- A show gear in a slow train on the front of a wall clock. It turns freely at 1 rpm and is looked at from the front.
- Datum: the face of the thrust washer behind it, 7 mm across.
- Runs on a fixed brass journal, 4 mm in diameter. The axle's head, 5.5 mm across, has its underside 7.4 mm above the datum. End float wanted: 0.2 to 0.5 mm.
- Has 34 teeth and meshes with gears of 20, 34 and 48 teeth at centre distances of 43, 53.5 and 64 mm. Their teeth are module 1.5, 20 degrees, with a profile shift of 0.8 at the back falling to 0.72 at the front, and lie 2 to 6.4 mm above the datum.
- Stay within a 30 mm radius.
- Tooth load is 0.05 N. The drive is weak, so keep the gear light.
- Quantity: 80,000 a year, for dry rooms.

With 0.05 N on the teeth, strength is no issue; looks, weight and cost are. At 80,000 a year I mould the gear in ABS and spray it gold, with the bore masked.

The toothed rim is 4 mm wide. Inside it the web is sunk to 2.4 mm, nearer to the 1.8 mm of rim under the teeth, which evens out the cooling. Four curved windows and four 8 mm holes lighten it. A raised disc, four pads with small studs and a central boss give relief. All of it is drawn along the axis, and the teeth get their draft from the same falling profile shift as their mates.

An 8 mm hub stands 2 mm behind the web and runs on the washer. The boss ends 5 mm in front of the web's back. Together they are 7 mm long, which leaves 0.4 mm of float under the axle's head. The 4.2 mm bore has 0.2 mm of play on its journal.

CAD program (FreeCAD, mm):

```python
"""Medium gear. z = 0 is the back of its web, 2 mm in front of the washer's face when the hub rests on it; z points to the front."""

import FreeCAD as App
import Part
from FreeCAD import Vector
from math import acos, asin, cos, degrees, pi, radians, sin, tan

MODULE, PRESSURE, SHIFT = 1.5, 20, 0.8
MEDIUM = 34
FACE_W, WEB, DRAFT, FRONT_SHIFT = 4, 2.4, 1, 0.72  # less shift at the front gives the teeth their draft
HUB_D = 8
HUB_L = 2
HUB_FILLET = 0.8
BORE = 4.2
MEDIUM_RIM, MEDIUM_WINDOW, MEDIUM_SPAN, MEDIUM_CORNER = 23, (14.5, 21.5), 52, 1.5
EYES, EYE_AT, EYE_D = 4, 18, 8
DISC_R, DISC_H, BOSS_D = 13, 2.9, 8.5
PAD, PAD_SPAN, PAD_H, PAD_CORNER, PIP_ANGLE, PIP_D = (8.5, 11.7), 66, 3.4, 0.8, 23, 1.8
HIGH_SEAT = 5


def polar(r, angle, z=0):
    return Vector(r * cos(radians(angle)), r * sin(radians(angle)), z)


def spline(points):
    curve = Part.BSplineCurve()
    curve.interpolate(points)
    return curve.toShape()


def arc(start, middle, end):
    return Part.Arc(start, middle, end).toShape()


def turned(shape, angle):
    return shape.rotated(Vector(0, 0, 0), Vector(0, 0, 1), angle)


def drafted(radius, foot, top):
    """A round boss or pocket on the z axis, narrowing from foot to top."""
    height = abs(top - foot)
    return Part.makeCone(
        radius, radius - height * tan(radians(DRAFT)), height, Vector(0, 0, foot), Vector(0, 0, top - foot)
    )


def toothed(teeth, module=MODULE, shift=SHIFT, z=0):
    """The outline of an involute gear with rounded roots, one tooth on +x."""
    pitch, alpha = module * teeth / 2, radians(PRESSURE)
    tip, root = pitch + module * (1 + shift), pitch - module * (1.25 - shift)
    flank = []
    for k in range(5):
        r = root + module / 4 + (tip - root - module / 4) * k / 4
        roll = acos(pitch * cos(alpha) / r)
        flank.append((r, degrees((pi / 2 + 2 * shift * tan(alpha)) / teeth + tan(alpha) - alpha - tan(roll) + roll)))
    edges = []
    for k in range(teeth):
        angle, step = 360 / teeth * k, 360 / teeth
        rising, falling = [[polar(r, angle + side * half, z) for r, half in flank] for side in (-1, 1)]
        edges += [
            spline(rising),
            arc(rising[-1], polar(tip, angle, z), falling[-1]),
            spline(falling[::-1]),
            arc(falling[0], polar(root, angle + step / 2, z), polar(flank[0][0], angle + step - flank[0][1], z)),
        ]
    return Part.Wire(edges)


def sector(radii, span, corner, z=0, inset=0):
    """The outline of a piece of a ring about +x, with round corners, drawn in by inset on all sides."""
    inner, outer = radii
    half = span / 2
    # the corner arcs' centres, at (near, +-a) and (far, +-b)
    near, far = inner + corner, outer - corner
    a, b = [half - degrees(asin(corner / r)) for r in (near, far)]

    def on_corner(r, angle, direction):
        return polar(r, angle, z) + polar(corner - inset, direction)

    points = [
        on_corner(near, -a, -half - 90),
        on_corner(far, -b, -half - 90),
        on_corner(far, -b, -b),
        on_corner(far, b, b),
        on_corner(far, b, half + 90),
        on_corner(near, a, half + 90),
        on_corner(near, a, a + 180),
        on_corner(near, -a, 180 - a),
    ]
    return Part.Wire([
        Part.LineSegment(points[0], points[1]).toShape(),
        arc(points[1], on_corner(far, -b, -(half + 90 + b) / 2), points[2]),
        arc(points[2], Vector(outer - inset, 0, z), points[3]),
        arc(points[3], on_corner(far, b, (half + 90 + b) / 2), points[4]),
        Part.LineSegment(points[4], points[5]).toShape(),
        arc(points[5], on_corner(near, a, (half + 270 + a) / 2), points[6]),
        arc(points[6], Vector(inner + inset, 0, z), points[7]),
        arc(points[7], on_corner(near, -a, (450 - a - half) / 2), points[0]),
    ])


def gear_blank(teeth, rim):
    """The toothed rim, the sunk web and the hub behind it."""
    outlines = [toothed(teeth), toothed(teeth, shift=FRONT_SHIFT, z=FACE_W)]
    recess = drafted(rim, FACE_W, WEB)
    hub = drafted(HUB_D / 2, 0, -HUB_L)
    blank = Part.makeLoft(outlines, True, True).cut(recess).fuse(hub)
    hub_root = App.BoundBox(-HUB_D, -HUB_D, -0.1, HUB_D, HUB_D, 0.1)
    return blank.makeFillet(HUB_FILLET, [edge for edge in blank.Edges if hub_root.isInside(edge.BoundBox)])


bore = Part.makeCylinder(BORE / 2, 2 * HIGH_SEAT, Vector(0, 0, -HIGH_SEAT))

window_outlines = [
    sector(MEDIUM_WINDOW, MEDIUM_SPAN, MEDIUM_CORNER, inset=WEB * tan(radians(DRAFT))),
    sector(MEDIUM_WINDOW, MEDIUM_SPAN, MEDIUM_CORNER, z=WEB),
]
window = Part.makeLoft(window_outlines, True, True)
eye = drafted(EYE_D / 2, WEB, 0).translated(Vector(EYE_AT, 0, 0))

gear = gear_blank(MEDIUM, MEDIUM_RIM)
for k in range(EYES):
    gear = gear.cut(turned(eye, k * 360 / EYES))
    gear = gear.cut(turned(window, (k + 0.5) * 360 / EYES))

for radius, foot, top in ((DISC_R, WEB, DISC_H), (BOSS_D / 2, DISC_H, HIGH_SEAT)):
    gear = gear.fuse(drafted(radius, foot, top))

pad = Part.Face(sector(PAD, PAD_SPAN, PAD_CORNER, z=DISC_H)).extrude(Vector(0, 0, PAD_H - DISC_H))
for k in range(EYES):
    gear = gear.fuse(turned(pad, k * 360 / EYES))

# low rivet heads, PIP_D / 4 high: balls sunk into the pads
for side in (-1, 1):
    for k in range(EYES):
        centre = polar(sum(PAD) / 2, side * PIP_ANGLE + k * 360 / EYES, PAD_H - PIP_D * 3 / 8)
        gear = gear.fuse(Part.makeSphere(PIP_D * 5 / 8, centre))

result = gear.cut(bore)
Part.show(result)
```
